Around the propeller of an underwater thruster goes a guard that also guides the flow. Take the end face of the motor housing as datum. Behind it the housing is 28 mm across for at least 13 mm, where half of the housings have a 32 mm shoulder, and three M3 screws enter it radially 5 mm behind the face, 120° apart. Ahead of the face a rounded nose, 28 mm across at its root, reaches 22 mm. The three-blade propeller is 60 mm across, with its middle 30 mm ahead and its blades within 5 mm of that plane. The guard may be at most 70 mm across. Water must reach the propeller freely from the housing's side. The vehicle may be set down on it with 53 N sideways, in salt water. The need is 240 a year.

Ring, struts and collar in one piece would need a complicated mould. At 240 a year I print it in PA12 powder, which needs no supports and does not corrode.

The ring has a 62 mm bore, so the blade tips run 1 mm clear. It is 68 mm across and 36 mm long. Its inlet flares to 64.4 mm, and the outside tapers over the last 14 mm.

A collar 13 mm long, with a 28.5 mm bore, slides over the housing, up to the shoulder where there is one. Three struts, 4.5 mm thick, sweep forward from collar to ring and stay more than 2.5 mm behind the blades. The screw holes lie midway between struts, where a key reaches them. The collar's wall is only 1.75 mm, so the 53 N knock has to be tested on printed parts.

The model, in FreeCAD:

```python
"""Duct. X is the propeller's axis and points from the housing toward the propeller; the housing's end face lies at x = 32."""

import math

import FreeCAD as App
import Part
from FreeCAD import Vector

X = Vector(1, 0, 0)
Z = Vector(0, 0, 1)
CLEAR = {2: 2.4, 2.5: 2.9, 3: 3.4, 4: 4.5, 5: 5.5, 6: 6.6}  # ISO 273 medium holes


def radial(angle):
    """The way out from the X axis, turned from Y toward Z."""
    return Vector(0, math.cos(math.radians(angle)), math.sin(math.radians(angle)))


TUBE_D = 32
POD_END = 32
COLLAR_START = 19
MOUTH_D = 28
DUCT_SCREW_X, DUCT_SCREW_ANGLES = 27, (60, 180, 300)  # midway between the struts
DUCT_D, DUCT_BORE, DUCT_START, DUCT_END, STRUT_THICK, STRUTS = 68, 62, 46, 82, 4.5, 3  # the ring's diameters and ends, then the struts' thickness and number
DUCT_WALL = [(DUCT_START, DUCT_D - 3.6, 0.8), (DUCT_START, DUCT_D, 0.8), (DUCT_END - 14, DUCT_D, 60), (DUCT_END, DUCT_D - 3, 0.7), (DUCT_END, DUCT_BORE, 0.7), (DUCT_START + 8, DUCT_BORE, 15)]
COLLAR_BORE = MOUTH_D + 0.5
EDGE = 0.4  # chamfer on the collar's corners
COLLAR_WALL = [
    (COLLAR_START, TUBE_D - 2 * EDGE),
    (COLLAR_START + EDGE, TUBE_D),
    (POD_END - EDGE, TUBE_D),
    (POD_END, TUBE_D - 2 * EDGE),
    (POD_END, COLLAR_BORE + 2 * EDGE),
    (POD_END - EDGE, COLLAR_BORE),
    (COLLAR_START + EDGE, COLLAR_BORE),
    (COLLAR_START, COLLAR_BORE + 2 * EDGE),
]
STRUT = [(COLLAR_START, 15), (DUCT_START + 1, 33), (DUCT_START + 13, 33), (COLLAR_START + 12, 15)]


def outline(corners):
    """A face from (u, v, corner radius) points."""
    points = [Vector(u, v, 0) for u, v, r in corners]
    arcs, starts, ends = [], [], []
    for k, (u, v, r) in enumerate(corners):
        p = points[k]
        if not r:
            arcs.append(None)
            starts.append(p)
            ends.append(p)
            continue
        back = (points[k - 1] - p).normalize()
        ahead = (points[(k + 1) % len(points)] - p).normalize()
        half = back.getAngle(ahead) / 2
        reach = r / math.tan(half)
        middle = p + (back + ahead).normalize() * (r / math.sin(half) - r)
        starts.append(p + back * reach)
        ends.append(p + ahead * reach)
        arcs.append(Part.Arc(starts[k], middle, ends[k]).toShape())
    edges = []
    for k, arc in enumerate(arcs):
        if arc:
            edges.append(arc)
        edges.append(Part.LineSegment(ends[k], starts[(k + 1) % len(starts)]).toShape())
    return Part.Face(Part.Wire(edges))


ring = outline([(x, d / 2, r) for x, d, r in DUCT_WALL]).revolve(Vector(0, 0, 0), X, 360)
collar = outline([(x, d / 2, 0) for x, d in COLLAR_WALL]).revolve(Vector(0, 0, 0), X, 360)

struts = []
for k in range(STRUTS):
    strut = outline([(x, r, 0) for x, r in STRUT]).extrude(Z * STRUT_THICK)
    strut.translate(Z * (-STRUT_THICK / 2))
    strut.rotate(Vector(0, 0, 0), X, k * 360 / STRUTS)
    struts.append(strut)

duct = ring.fuse([collar] + struts).removeSplitter()

for angle in DUCT_SCREW_ANGLES:
    duct = duct.cut(Part.makeCylinder(CLEAR[3] / 2, TUBE_D, X * DUCT_SCREW_X, radial(angle)))

result = duct
Part.show(result)
```
